Design the wheel of a 280 kW Turgo turbine: 1,500 rpm continuous, and it must survive 2,700 rpm.

One jet, 65 mm thick at 57.6 m/s, strikes one face at 22.5° to the wheel's plane. Seen from that face, the wheel turns anticlockwise. The jet's axis is level with a point 175 mm below the shaft's centre. The water, slightly silty, must leave by the other face. Each blade is loaded once a turn, and the driving force is 1,780 / 0.175 = 10.2 kN.

The shaft's seat is 110.07 mm in diameter; the wheel has 110 mm of length there, up to the inlet face. Its key is 28 mm wide, 90 mm long and stands 6 mm proud. Behind the wheel is a 128 mm shoulder; in front, a lock nut with a 145 mm washer. The fit is shrunk, yet a fitter must be able to draw the wheel off.

The housing leaves a radius of 362 mm and a width of 344 mm. Quantity: 40 a year.

At 175 mm radius the blades move at 27.5 m/s, just under half the jet's speed. Twenty spoon-shaped blades take the water in at about 36° to the wheel's plane and release it at about 18°. So the water leaves with little of its speed round the wheel.

The hub is 210 mm across at the inlet and the band's bore is 490 mm. That leaves about 37 mm on each side of the jet.

Such twisted, overlapping blades are hard to reach with a cutter, so hub, blades and band are one investment casting. Stainless 420, hardened and tempered, resists silt.

The band ties the blade tips together. At 514 mm outside and 2,700 rpm it sees 7,750 × 72.7² = 41 MPa as a free ring. The blades blend into the hub at 5 mm radius and flare into the band, because their load pulses every turn.

Four M16 puller holes on a 170 mm circle clear the nut's washer.

The part in build123d (millimetres):

```python
"""Runner."""

import math
from build123d import *

PITCH = {2.5: 0.45, 3: 0.5, 4: 0.7, 5: 0.8, 6: 1, 8: 1.25, 10: 1.5, 12: 1.75, 16: 2, 20: 2.5}
STOCK = 3
BLADES = 20
FIRST_BLADE = 11
HUB_D, HUB_TAIL_D, HUB_L, HUB_BORE = 210, 184, 110, 110
BAND_D, BAND_BORE, BAND_L, BAND_EDGE = 514, 490, 82, 3
ROOT_BLEND = 5  # here one blade's share of the jet's force, 3.7 kN once a turn, swings the stress by 34 MPa each way
BLADE_HAUNCH = [(236, -2.5), (243, 2.5), (246, 7.5)]  # radius, and what the blade gains all round as it flares into the band
BLADE_NOSE, BEVEL_FROM = 170, 0.17  # degrees of the arc that rounds a blade's inlet edge; the share of both edges that stays round at the root
PULLER_HOLES, PULLER_THREAD_L = (170, 4, 45), 24  # M16, by which the runner is drawn off
BLADE_ROWS = [(76, (14, 92), (-6, 2, -8), (8, 11, 11)), (105, (11, 97), (-4, 10, -14), (8, 13, 13)), (140, (5, 103), (0, 20, -30), (5, 12, 7)), (175, (3, 106), (1, 24, -38), (3, 11, 4)),
              (205, (4, 98), (-1, 20, -36), (3, 11, 5)), (230, (9, 79), (-5, 10, -27), (6, 14, 9)), (250, (15, 60), (-10, -1, -16), (10, 16, 15))]
RUNNER_KEY = (28, 16, 90, 10)


def turn(point, angle, about=(0, 0)):
    """A point turned by an angle, and counted from another."""
    c, s = math.cos(math.radians(angle)), math.sin(math.radians(angle))
    return (about[0] + point[0] * c - point[1] * s, about[1] + point[0] * s + point[1] * c, *point[2:])


def circle_of(pattern):
    d, count, first = pattern
    return [turn((d / 2, 0), first + 360 * k / count) for k in range(count)]


def outline(*points, plane=Plane.XY):
    """A polygon; a third number rounds that corner."""
    with BuildSketch(plane) as sketch:
        area = sum(a[0] * b[1] - a[1] * b[0] for a, b in zip(points, points[1:] + points[:1]))
        Polygon(*[p[:2] for p in (points if area > 0 else points[::-1])], align=None)
        for x, y, radius in (p for p in points if len(p) == 3):
            fillet(sketch.vertices().sort_by_distance((x, y, 0))[0], radius)
    return sketch.sketch


def profile(*points):
    """Half of a turned section, as radius and z; a third number chamfers that corner."""
    corners = []
    for before, point, after in zip(points[-1:] + points[:-1], points, points[1:] + points[:1]):
        here = Vector(point[:2])
        corners += [here + (Vector(p[:2]) - here).normalized() * point[2] for p in (before, after)] if len(point) == 3 else [here]
    return outline(*[(c.X, c.Y) for c in corners], plane=Plane.XZ)


def boss(d, start, end, at=((0, 0),), mode=Mode.ADD):
    """Cylinders along z."""
    with Locations(*[(x, y, (start + end) / 2) for x, y in at]):
        Cylinder(d / 2, abs(end - start), mode=mode)


def bore(d, start, end, at=((0, 0),)):
    boss(d, start, end, at, Mode.SUBTRACT)


def tapped(d, start, end, at=((0, 0),)):
    """Blind threads, drilled three pitches deeper."""
    bore(d, start, end, at)
    bore(d - PITCH[d], start, end + math.copysign(3 * PITCH[d], end - start), at)


def keyway(key, d, start, end):
    with Locations((0, 0, (start + end) / 2)):
        Box(key[0], d / 2 + key[1] - key[3] + 0.3, abs(end - start), align=(Align.CENTER, Align.MIN, Align.CENTER), mode=Mode.SUBTRACT)


def blade_sides(depths, leads, thicknesses, polish):
    """The wetted side, with its stock for polishing, and the back in one row, as lead and z."""
    (front, rear), (inlet, belly, outlet) = depths, leads
    middle = front + 0.42 * (rear - front)
    points = [Vector(inlet, -front), Vector(belly, -middle), Vector(outlet, -rear)]
    ways = [Vector(2.6 * (belly - inlet), front - middle).normalized(), Vector(0, -1), Vector(2.9 * (outlet - belly), middle - rear).normalized()]
    return [Edge.make_spline([p + Vector(-way.Y, way.X) * side * (t / 2 + stock) for p, way, t in zip(points, ways, thicknesses)], tangents=ways[::2]) for side, stock in ((-1, polish), (1, 0))]


def blade_haunch(polish):
    """The flare of a blade into the band, along the line of its last two rows."""
    (r0, *before), (r1, *last) = BLADE_ROWS[-2:]
    with BuildPart() as haunch:
        for radius, gain in BLADE_HAUNCH:
            depths, leads, thicknesses = [[a + (b - a) * (radius - r0) / (r1 - r0) for a, b in zip(*pair)] for pair in zip(before, last)]
            face, back = blade_sides(depths, leads, [t + 2 * gain for t in thicknesses], polish)
            with BuildSketch(Plane.YZ.offset(radius)):
                with BuildLine():
                    add([face, back])
                    for end, way in ((0, -(face % 0)), (1, face % 1)):
                        across = back @ end - face @ end
                        Polyline(face @ end, *[face @ end + across * share + way * 0.45 * across.length for share in (0.3, 0.7)], back @ end)
                make_face()
        loft(ruled=True)
    return haunch.part


def edge_bevel(nose):
    """What is taken off a blade's round edge: 35 degrees on each side, to a land of a quarter of its thickness. It runs out toward the hub."""
    half = [(0.25, 0.8), (1.5, -1), (1.5, 1.5)]
    sections = []
    for k in range(9):
        a, tip, b = [nose.position_at(across, BEVEL_FROM + k / 8 * (0.995 - BEVEL_FROM)) for across in (0, 0.5, 1)]
        radius, lift = (b - a).length / 2, 0.8 * (1 - k / 8) ** 12
        sections.append(outline(*[(side * x * radius, (y + lift) * radius) for side in (1, -1) for x, y in half[::side]], plane=Plane((a + b) / 2, b - a, (b - a).cross(tip - a))))
    with BuildPart() as bevel:
        loft(sections)
    return bevel.part


def runner_blade(polish):
    """A spoon that takes the water in at 36 degrees and lets it out at about 18."""
    with BuildPart() as blade:
        for radius, *row in BLADE_ROWS:
            face, back = blade_sides(*row, polish)
            with BuildSketch(Plane.YZ.offset(radius)):
                with BuildLine():
                    add([face, back])
                    TangentArc(face @ 1, back @ 1, tangent=face % 1)
                    TangentArc(back @ 0, face @ 0, tangent=-(back % 0).rotate(Axis.Z, 90 - BLADE_NOSE / 2))
                make_face()
        loft()
        for nose in blade.faces().filter_by(GeomType.BSPLINE).sort_by(SortBy.AREA)[:2]:
            add(edge_bevel(nose), mode=Mode.SUBTRACT)
        add(blade_haunch(polish))
    return blade.part


def runner_casting(polish=0):
    """Hub, blades and band in one piece, with stock on bore, rim and faces."""
    hole, band, rim, tail, skirt = HUB_BORE / 2 - STOCK, BAND_BORE / 2, BAND_D / 2 + STOCK, -HUB_L - STOCK, -BAND_L - STOCK
    blade = runner_blade(polish)
    blades = Compound([blade.rotate(Axis.Z, FIRST_BLADE + k * 360 / BLADES, transform=True) for k in range(BLADES)])
    with BuildPart() as casting:
        revolve(profile((hole, STOCK), (HUB_D / 2, STOCK), (HUB_TAIL_D / 2, tail), (hole, tail)), Axis.Z)
        revolve(profile((band, STOCK), (rim, STOCK), (rim, skirt), (band, skirt)), Axis.Z)
        add(casting.part.fuse(blades), mode=Mode.REPLACE)
        fillet(casting.faces().filter_by(GeomType.CONE).edges().filter_by(GeomType.BSPLINE), ROOT_BLEND)
    return casting.part


hole, band, rim = HUB_BORE / 2, BAND_BORE / 2 - 1, BAND_D / 2
with BuildPart() as runner:
    add(runner_casting())
    revolve(profile((hole, 0, 1), (rim, 0, BAND_EDGE), (rim, -BAND_L, BAND_EDGE), (band, -BAND_L), (band, -HUB_L), (hole, -HUB_L, 2)), Axis.Z, mode=Mode.INTERSECT)
    keyway(RUNNER_KEY, HUB_BORE, -HUB_L, 0)
    tapped(16, 0, -PULLER_THREAD_L, circle_of(PULLER_HOLES))

result = runner.part
```
